Design the front bumper of a 380 kg tracked mower that works among trees and posts. It meets obstacles before the tracks do.

Zero is the middle of the bumper's axis. Two upright stays, 6.35 mm thick, carry it. Their outer faces are 289.3 mm to each side, and each has a shallow saddle, open to the front, for a round of 41.3 mm. A name panel, 584 mm wide and leaning back 40 degrees, rests on its upper front.

The tracks run from 495 to 675 mm to each side. They begin 3 mm behind the axis, or up to 22 mm ahead of it when their tensioners are run fully forward, and their tops lie 62 mm below it.

The drives can push with 5 kN for moments. The bumper must take that anywhere within 450 mm of the middle; knocks farther out may bend it. Rain and mud are normal. We build 300 a year.

The saddles fix a 41.3 mm round, so wall and steel are what I can choose. A push of 5 kN at 450 mm acts 160.7 mm outside the stay and bends the tube with 803 N m. With a 2.1 mm wall the section modulus is 2,409 mm³, which gives 333 MPa. S355 holds that and S235 would not. In the middle, between the stays, the stress is lower, about 294 MPa.

One tube, bent twice, makes the whole bumper without a joint. It is 1,491 mm wide over its ends, so it shields the whole front of both tracks. The ends turn straight back through 90 degree bends of 120 mm centreline radius, so that branches slide off instead of catching an open end. They reach 215 mm back from the front axis, 29 mm outside the tracks and about 41 mm above their tops.

The tracks set this width. On a bumper 1,231 mm wide, the bends start 475 mm from the middle, and beyond 553 mm the tube's front falls behind that of the tracks, so a post can strike the outer 122 mm of either track first. Here the bends start at 605 mm.

Width alone is not enough. With the tensioners run fully forward, the tracks stand 1.4 mm ahead even of a straight tube in the brief's saddles. So I ask the stays' designer to carry the saddles and the name panel 25 mm farther forward than the brief has them, and the bumper is drawn there. It then leads the tracks by 5 mm at their outer edges, even at full tension travel. The stays must be changed before the bumper is welded on: in the brief's saddles, tracks at full tension travel would stand up to 20 mm ahead of it at their outer edges.

The price is 71 mm of bumper outside each track. The mower needs 1,491 mm between posts, where its tracks alone need 1,350, and when it backs or turns, a post close beside a track can catch an end.

CAD program (CadQuery, mm):

```python
"""Bumper. x runs across, y to the rear, z up; the brief's zero lies at y = -725, and the stays must be changed to carry the bumper's axis 25 ahead of it."""

import cadquery as cq

BUMPER_D, BUMPER_WALL, BUMPER_BEND = 41.275, 2.1, 120
BUMPER_X = 725  # the bends start so far out that the tube leads the tracks over their whole width
BUMPER_Y = -750
BUMPER_END = -535

path = (
    cq.Workplane("XY")
    .moveTo(-BUMPER_X, BUMPER_END)
    .lineTo(-BUMPER_X, BUMPER_Y + BUMPER_BEND)
    .tangentArcPoint((-BUMPER_X + BUMPER_BEND, BUMPER_Y), relative=False)
    .lineTo(BUMPER_X - BUMPER_BEND, BUMPER_Y)
    .tangentArcPoint((BUMPER_X, BUMPER_Y + BUMPER_BEND), relative=False)
    .lineTo(BUMPER_X, BUMPER_END)
)

bumper = (
    cq.Workplane("XZ", origin=(-BUMPER_X, BUMPER_END, 0))
    .circle(BUMPER_D / 2)
    .circle(BUMPER_D / 2 - BUMPER_WALL)
    .sweep(path)
)

result = bumper
```
